A drone's legs fold inward by hand. This small latch keeps one leg down. Datum: the knee's axis, x outward, z up.

- It turns on a 2.5 mm pin at (18, 7.4), in a bracket slot 5.2 mm wide, from x = 11 to 22.5, with its ceiling at z = 11. The slot's cheeks hold the pin; they reach down to z = 4.6 round it, and out to x = 20.8. Beyond them the bracket's underside is at z = 9.
- A coil spring, 3 mm across, pushes down at x = 26; fitted, it fills z = 4 to 12.
- The leg's lip has its underside on a line that passes 7 mm below the knee's axis and rises outward at 23°. The lip ends 20.8 mm out along that line, and from there its outer face slopes up and inward, at 29° to the level. The gap under it is 9 mm wide.

It must snap shut as the leg comes down, and open by 22° under one finger. A 15 N pull at the foot puts about 170 N on the lip. Wet and gritty. 320 a year.

The latch is one flat profile, 5 mm thick, which leaves 0.2 mm in the slot. It is milled from 7075-T6, because its tooth is small.

The tooth reaches in to 19 mm along the lip's line, so it holds 1.8 mm of lip, with 0.3 mm of play. It is 0.7 mm thick at the tip and 2.7 mm at 22 mm out. There 170 N, acting 2.1 mm away, gives 360 / 6.1 = 59 MPa. As the leg comes down, the sloped outer face of its lip meets the tooth's tip and pushes it aside.

A heel above the pin meets the slot's ceiling and stops the latch when shut. The tail slopes down by 22° and reaches 14 mm from the pin; lifted, it lies flat against the bracket, which ends the swing.

A 3.2 mm recess in the tail keeps the spring in place. The pin's hole is 2.55 mm, to turn freely. Inside corners have a 1.1 mm radius.

CAD program (OpenSCAD, mm):

```openscad
// Leg latch. The knee's axis is the origin. A finger lifts the tail to fold the leg; coming down, the slope of the leg's lip pushes the tooth aside.

$fn = 96;

CLEARANCE = 220;
RUN = 0.05;
SPLAY = 23;
KNEE_AT = [97, 2, 211];
LEG_LIP = -7;
LATCH_AT = [18, 7.4];
LATCH_R = 2.8;
LATCH_T = 5;
LATCH_TAIL = [14, 2.2];
LATCH_SWING = 22;
LATCH_PIN_D = 2.5;
LATCH_ROOF = 11;
LATCH_HEEL = [14.5, 17];
// tip, crest and root, out from the knee and square to the leg
TOOTH_X = [19, 22, 24];
TOOTH_H = [0.7, 3];
TOOTH_GAP = 0.3;
TOOTH_ROOT_R = 1.1;
SPRING_AT = [26, 0, 4];
SPRING_D = 3;
SPRING_FITTED = 8;

function polar(r, degrees, about = [0, 0]) = about + r * [cos(degrees), sin(degrees)];

function turned(p, degrees) = [
    p[0] * cos(degrees) - p[1] * sin(degrees),
    p[0] * sin(degrees) + p[1] * cos(degrees)
];

function bearing_of(a, b) = atan2(b[1] - a[1], b[0] - a[0]);

// Where a line from p touches a circle.
function tangent_point(p, centre, r, side) =
    polar(r, bearing_of(centre, p) + side * acos(r / norm(p - centre)), centre);

// The corners that a cutter can't reach into.
module fillet_inside_corners(r) {
    offset(r = -r) offset(delta = r) children();
}

base = CLEARANCE - KNEE_AT[2] - LATCH_AT[1];
face = LEG_LIP - TOOTH_GAP;
tip = TOOTH_X[0];
crest = TOOTH_X[1];
root = TOOTH_X[2];
tail = [
    for (p = [[LATCH_TAIL[0], base - LATCH_TAIL[1]], [LATCH_TAIL[0], base], [0, base]])
        LATCH_AT + turned(p, -LATCH_SWING)
];
tooth = [
    for (p = [[root, face], [tip, face], [tip, face - TOOTH_H[0]], [crest, LEG_LIP - TOOTH_H[1]]])
        turned(p, SPLAY)
];
neck = tangent_point(tooth[0], LATCH_AT, LATCH_R, -1);
heel = [for (x = LATCH_HEEL) [x, LATCH_ROOF]];

module side() {
    difference() {
        fillet_inside_corners(TOOTH_ROOT_R) {
            polygon(concat([neck], tooth, tail));
            hull() {
                polygon([neck, heel[1], heel[0]]);
                translate(LATCH_AT) circle(LATCH_R);
            }
        }
        translate(LATCH_AT) circle(d = LATCH_PIN_D + RUN);
    }
}

module latch() {
    difference() {
        rotate([90, 0, 0]) linear_extrude(LATCH_T, center = true) side();
        translate(SPRING_AT) cylinder(r = SPRING_D / 2 + 0.1, h = SPRING_FITTED);
    }
}

latch();
```
